Two of these hinged blades make a drone's propeller that turns clockwise, seen from above. The hinge's axis is vertical, 26 mm from the shaft's.

- The hinge has a brass bush, 8 mm outside and 7 mm long, which must be fixed in the blade. Washer and spring bear on the blade's root at both ends of the bush.
- The tip must stay within 210 mm of the shaft, which is half-way to the next propeller's shaft.
- At 7750 rpm the pair should lift 30 N.
- The blade folds 110° each way. A post on the hub, 10 mm wide, ends 8.8 mm from the hinge's axis on the shaft's side and stops the fold.
- The motor's flat cover lies 11.5 mm below the bush's middle, and a folded blade must pass over it.
- Humid air, dust and grass; no carbon fibre. Yearly need: 2,400.

Centrifugal pull governs the root. An 18 g blade centred 80 mm from the shaft pulls 950 N at 7750 rpm. The eye is 17 mm across and 7 mm thick, so 63 mm² beside the bush carry 15 MPa on average, with about 47 MPa at the bush's edge. Moist PA6-GF30 has a fatigue limit near 40 MPa, so full speed is for short bursts only.

The blade is moulded round the bush, which fixes it without a joint. The eye clears the hub's post by 0.3 mm, and the 13 mm wide root meets the post at the end of the fold. A hollow under the root evens the wall.

The blade is 41 mm wide near the root and narrows to the tip, 174 mm from the hinge. Its angle falls from 19.5° to 6.4°, a pitch of about 140 mm. The lowest point passes 3 mm over the motor's cover. The trailing edge is 0.9 mm thick, so that the mould fills.

CAD program (build123d, mm):

```python
"""CW blade."""

import math
from functools import cache
from build123d import *

UP = (Align.CENTER, Align.CENTER, Align.MIN)
FLIP = Rot(180, 0, 0)
DRAFT = 1.0
ROOT_W = 13
ROOT_L = 11
ROOT_NECK_T = 6
ROOT_BLEND = 6
ROOT_D, ROOT_T = 17, 7
BLADE_BUSH = (8, 6, ROOT_T)  # moulded into the eye: outside, bore, length
ROOT_PAD = (7, 18, 8, ROOT_T / 2)  # from, to, width, height over the root's middle
ROOT_CORE = (7, 18, 4, -0.6)  # likewise, the hollow under it that evens the wall
BLADE = [(5, 5.8, -5.8, 1.7, 1.7, 3.6, 0, 0), (9, 6.2, -6.2, 1.9, 1.8, 3.4, 3, 0), (14, 8, -9.5, 2.3, 1.7, 2.2, 10, 0.3),
         (20, 11, -16.5, 2.6, 1.2, 1.2, 16, 1), (26, 13.3, -23.5, 2.9, 0.9, 0.9, 19, 1.7), (32, 13.4, -27.6, 3, 0.8, 0.9, 19.5, 2),
         (40, 13, -28.2, 2.9, 0.7, 0.9, 18.5, 2), (55, 12.1, -24.5, 2.6, 0.6, 0.9, 15.5, 1.6), (75, 11, -19.8, 2.2, 0.5, 0.9, 12.5, 1.1),
         (100, 10, -15.5, 1.8, 0.4, 0.9, 10, 0.6), (125, 9.2, -11.9, 1.4, 0.4, 0.9, 8.5, 0.3), (147, 8.5, -9.1, 1.1, 0.4, 0.9, 7.3, 0.1),
         (160, 8.1, -7.5, 1, 0.3, 0.9, 6.8, 0), (166, 6.8, -6.8, 0.9, 0.3, 0.9, 6.6, 0), (171, 3.6, -6.2, 0.8, 0.3, 0.9, 6.5, 0),
         (174, 0.5, -5.2, 0.6, 0.3, 0.9, 6.4, 0)]


def aerofoil(x, lead, trail, back, face, edge, angle, lift):
    def point(u, height):
        y = lead + (trail - lead) * u
        fullness = 10 * (0.2969 * u ** 0.5 - 0.126 * u - 0.3516 * u ** 2 + 0.2843 * u ** 3 - 0.1036 * u ** 4)  # NACA four-digit thickness
        return y, lift + y * math.tan(math.radians(angle)) + height * fullness + math.copysign(edge / 2 * u ** 0.5, height)

    chord = [(i / 6) ** 2 for i in range(1, 7)]
    points = [*[point(u, back) for u in reversed(chord)], point(0, back), *[point(u, -face) for u in chord]]
    with BuildSketch(Plane.YZ.offset(x)) as section:
        with BuildLine():
            add(Edge.make_spline([Vector(p) for p in points], parameters=list(range(len(points)))))
            Line(points[-1], points[0])
        make_face()
    return section.sketch


@cache
def make_ccw_blade():
    sections = [aerofoil(*row) for row in BLADE]
    with BuildPart() as blade:
        loft(sections)
        with BuildSketch() as root:
            Circle(ROOT_D / 2)
            Rectangle(ROOT_L, ROOT_W, align=(Align.MIN, Align.CENTER))
            fillet(root.vertices().filter_by(lambda v: 0 < v.X < ROOT_D / 2), ROOT_BLEND)
            fillet(root.vertices().group_by(Axis.X)[-1], 1.5)
        extrude(amount=ROOT_NECK_T / 2, both=True)
        with Locations((0, 0, ROOT_NECK_T / 2), Pos(0, 0, -ROOT_NECK_T / 2) * FLIP):
            Cone(ROOT_D / 2 - 0.2, ROOT_D / 2 - 0.7, (ROOT_T - ROOT_NECK_T) / 2, align=UP)
        with BuildSketch(Plane.XY.offset(ROOT_PAD[3])):
            with Locations((ROOT_PAD[0], 0)):
                RectangleRounded(ROOT_PAD[1] - ROOT_PAD[0], ROOT_PAD[2], 1.5, align=(Align.MIN, Align.CENTER))
        extrude(amount=0.5 - ROOT_PAD[3], taper=-5 * DRAFT)
        with BuildSketch(Plane.XY.offset(ROOT_CORE[3])):
            with Locations(((ROOT_CORE[0] + ROOT_CORE[1]) / 2, 0)):
                SlotOverall(ROOT_CORE[1] - ROOT_CORE[0], ROOT_CORE[2])
        extrude(amount=-ROOT_T, taper=-5 * DRAFT, mode=Mode.SUBTRACT)
        Cylinder(BLADE_BUSH[0] / 2, ROOT_T, mode=Mode.SUBTRACT)
    return blade.part


other_hand = make_ccw_blade()
with BuildPart() as blade:
    add(other_hand)
    mirror(about=Plane.XZ, mode=Mode.REPLACE)

result = blade.part
```
